The front wheel of a small robot is driven through its axle, which we need you to design. Measure from the wheel's middle, positive toward the chain.

- Wheel: aluminium hub from −20 to 20, 12 mm bore, keyway 4 mm wide and 1.8 mm deep.
- Bearings: 6201, from 31 to 41 on each side, inner ring 18.4 mm outside. Loose spacers fill the gaps beside the wheel, and a third runs from 41 to 52.
- Sprocket: 3 mm thick from 52, with a 12.2 mm hole that is 10.2 mm across two flats.
- Then an M12 washer, 2.5 mm, and a lock nut, 14.4 mm.
- On the negative side the bearing housing leaves a 21 mm opening.

Everything on the axle is to be clamped together. Torque is 5.8 Nm running and 17 Nm at stall, when the chain pulls 420 N at 53.5. One axle is wanted.

A single nut can clamp the whole stack if the other end has a head. I turn the axle from C45 with a head 17 mm across and 6 mm thick. It bears on the inner ring and passes the 21 mm opening.

The shaft is 12 mm across. It is weakest at the end of the key seat, where a 9.5 mm circle is left. At stall the chain bends it there with 420 x 17.5 / 72 x 50 mm = 5.1 Nm, on top of the 17 Nm of torque. Counting that circle alone gives about 185 MPa; C45 yields at about 340.

A round-ended key seat, 28 mm long and 2.5 mm deep, sits at the wheel's middle. At 17 Nm the key presses on the aluminium hub with about 79 MPa.

Two flats, 10 mm across, carry the sprocket, helped at stall by the nut's clamping. They start 1 mm before its seat, so it can close up against the spacer. They run on through the thread, which keeps about 60 % of its circumference. The end is 22 mm past the seat, 2 mm more than sprocket, washer and nut need.

The part in CadQuery (millimetres):

```python
"""Drive axle."""

import cadquery as cq

SHAFT_D = 12
SHAFT_FLATS = 10
SPACER_D = 17
THREAD_LEAD = 1.2
KEY_W = 4
KEY_L = 28
KEY_SEAT = 2.5
PLATE_T, DRIVE_PLATE_T = 3, 5
BEARING_W = 10
CROWN_HALF = 28
CHEEK_B = CROWN_HALF + PLATE_T
DRIVE_PLATE_B = DRIVE_PLATE_T - CROWN_HALF
AXLE_HEAD, AXLE_END = 6, 22
DRIVE_SEAT = 29
DRIVE_SPROCKET_B = DRIVE_PLATE_B - DRIVE_SEAT


def turned(*profile):
    """Revolves (radius, z) points about z."""
    return cq.Workplane("XZ").polyline(profile).close().revolve(360, (0, 0), (0, 1))


def flats(d, across, start, end):
    return (
        cq.Workplane("XY", origin=(0, 0, start))
        .pushPoints([(0, -(across / 2 + 2)), (0, across / 2 + 2)])
        .rect(d, 4)
        .extrude(end - start)
    )


def key_shape(length, z=0):
    """A parallel key, or its seat, on the +y side of a shaft."""
    return (
        cq.Workplane("XZ", origin=(0, SHAFT_D / 2 - KEY_SEAT, z))
        .slot2D(length, KEY_W, 90)
        .extrude(-KEY_W)
    )


AXLE_NECK, AXLE_SEAT = -CHEEK_B - BEARING_W, -DRIVE_SPROCKET_B
AXLE_TIP = AXLE_SEAT + AXLE_END

r, head = SHAFT_D / 2, SPACER_D / 2
axle = (
    turned(
        (0, AXLE_NECK - AXLE_HEAD),
        (head, AXLE_NECK - AXLE_HEAD),
        (head, AXLE_NECK),
        (r, AXLE_NECK),
        (r, AXLE_TIP - THREAD_LEAD),
        (r - THREAD_LEAD, AXLE_TIP),
        (0, AXLE_TIP),
    )
    .cut(flats(SHAFT_D, SHAFT_FLATS, AXLE_SEAT - 1, AXLE_TIP))
    .cut(key_shape(KEY_L))
)

result = axle
```
